- Each control surface of a drone is moved by a lever on its underside. Two M2 screws run up from that lever through the surface, and this part receives them on top.
- The surface is soft wood, wedge-shaped, thinner aft, with 11° between its faces.
- Datum: the middle of the lever's 14 × 14 mm base. The screws are at 1.5 forward and 4.3 to one side, and at 1.5 aft and 4.3 to the other.
- The screws stand square to the underside. Their tips reach 2.5 to 3.1 mm beyond the upper face.
- The servo pushes and pulls with up to 26 N, 17 mm below the underside.
- It lies in the airflow, in sun and rain.
- Four on each aircraft, 400 a year.

A force of 26 N at 17 mm tips the lever with about 0.45 N m. With the base's edge as the pivot, the farther screw pulls about 37 N. Nuts that small would sink into the wood, so both screws share one plate of 14 × 14 mm. It spreads the pull to about 0.3 MPa.

The plate is laser-cut from 6061-T6, 3 mm thick. That suits the 2.5 to 3.1 mm of screw that arrives, about six turns of M2, and the tips end almost flush. Corners of 1 mm radius and a tumbled edge leave nothing sharp in the hand.

The screws are square to the lower face, so they meet the plate 11° off its own normal. Both holes are therefore left out of the laser's outline, and drilled and tapped with the plate on a wedge of that angle. Tapped straight, they would bind, or lift one edge of the plate.

The model, in FreeCAD:

```python
"""Horn plate. Origin: the middle of the face that lies on the wood, straight above the datum, square to the underside.
X points forward, Z off the wood. HORN_X and HORN_SCREWS are measured along the underside, from the hinge."""

import math
import FreeCAD as App
import Part
from FreeCAD import Vector

TAIL_UPPER = ((0, 0), (0.4, 1), (1.5, 1.8), (5, 3.1), (10, 4.1), (20, 5.1), (34, 5.5), (50, 4.8))
WEDGE = math.atan(TAIL_UPPER[-1][1] / TAIL_UPPER[-1][0])  # half the trailing edge's angle, in wing and tail alike
HORN_X = -10
HORN_BASE = 14
HORN_PLATE_T = 3
HORN_SCREWS = ((-8.5, 4.3), (-11.5, -4.3))


def boss(d, z0, z1, places):
    """A cylinder along Z of each place."""
    cylinder = Part.makeCylinder(d / 2, z1 - z0, Vector(0, 0, z0))
    return [cylinder.transformed(place.toMatrix()) for place in places]


def bore(shape, d, z0, z1, places):
    return shape.cut(boss(d, z0, z1, places))


def pad(size, radius, z0, z1):
    """A rectangle with round corners, extruded along Z."""
    box = Part.makeBox(size[0], size[1], z1 - z0, Vector(-size[0] / 2, -size[1] / 2, z0))
    corners = [e for e in box.Edges if e.BoundBox.ZLength > (z1 - z0) / 2]
    return box.makeFillet(radius, corners)


HORN_PLATE_HOLES = [
    App.Placement(
        Vector((x - HORN_X) / math.cos(2 * WEDGE), y, 0),
        App.Rotation(Vector(0, 1, 0), math.degrees(2 * WEDGE)),
    )
    for x, y in HORN_SCREWS
]

plate = pad((HORN_BASE, HORN_BASE), 1, 0, HORN_PLATE_T)
plate = bore(plate, 2, -2, 5, HORN_PLATE_HOLES)  # M2

result = plate
Part.show(result)
```
